Between a patient's calf and the rigid cuff that pushes it, something soft is needed. The cuff is a half oval behind the leg, 60 mm high, 120 mm wide inside, and 65 mm deep from the leg's axis to its back wall, with 52 mm corner radii. A strap slot begins 1 mm in front of the leg's axis on each side and has to stay open. The opening left for the leg should be about 110 mm wide. In walking the cuff presses with about 250 N, and the edges of the shell must not be felt. It is used on bare or clothed legs and replaced when worn; 120 a year.

Foam spreads the push and needs no mould, as a flat strip bends into the shell and is bonded there. A thickness of 5 mm on each side turns the shell's 120 mm into the 110 mm wanted. Over 110 x 60 mm, 250 N presses with about 38 kPa.

The strip is 68 mm high against the shell's 60 mm. It stands out 4 mm above and below, so behind the strap slots the leg meets foam and not the shell's rim.

Its ends stop 1 mm in front of the leg's axis, just where the strap slots begin, so the strap runs free. Following the oval's two 52 mm corners, the flat length comes to about 200 mm.

A rectangle with no holes is quick to cut and wastes little sheet. A worn pad can be peeled off and a new one stuck in without touching the cuff.

The part in FreeCAD (millimetres):

```python
"""Calf pad."""

import math
import FreeCAD as App
import Part
from FreeCAD import Vector

CUFF_PAD = 5
CUFFS = {"Thigh": (75, 70, 110, 60), "Calf": (60, 60, -120, 55), "Ankle": (42, 60, -308, 42)}  # half depth inside the pad, height of the shell, place along the leg, half width inside the pad: the middle adult size
CUFF_SLOT = (-6, -1)


def folded(line, thick, radius, z):
    """The section of a folded sheet: one face follows the line, the metal lies to its left."""
    (start, low), (right, _), (_, high), _ = line
    x = right - thick - radius
    y_low, y_high = low + thick + radius, high - thick - radius
    sides, ends = [], []
    for bend in (radius + thick, radius):
        diagonal = bend * math.sqrt(0.5)
        a = Vector(start, y_low - bend, z)
        b = Vector(x, y_low - bend, z)
        c = Vector(x + bend, y_low, z)
        d = Vector(x + bend, y_high, z)
        e = Vector(x, y_high + bend, z)
        f = Vector(start, y_high + bend, z)
        sides.append([
            Part.LineSegment(a, b).toShape(),
            Part.Arc(b, Vector(x + diagonal, y_low - diagonal, z), c).toShape(),
            Part.LineSegment(c, d).toShape(),
            Part.Arc(d, Vector(x + diagonal, y_high + diagonal, z), e).toShape(),
            Part.LineSegment(e, f).toShape(),
        ])
        ends.append((a, f))
    near, far = sides
    first, last = [Part.LineSegment(outer, inner).toShape() for outer, inner in zip(*ends)]
    return Part.Face(Part.Wire(near + [last] + far[::-1] + [first]))


cuff = "Calf"

deep, high, _, wide = CUFFS[cuff]
r, half = deep + CUFF_PAD, wide + CUFF_PAD
reach = high / 2 + 4
section = folded([(CUFF_SLOT[1], -half), (r, -half), (r, half), (CUFF_SLOT[1], half)], CUFF_PAD, wide - 8, -reach)

result = section.extrude(Vector(0, 0, 2 * reach))
Part.show(result)
```
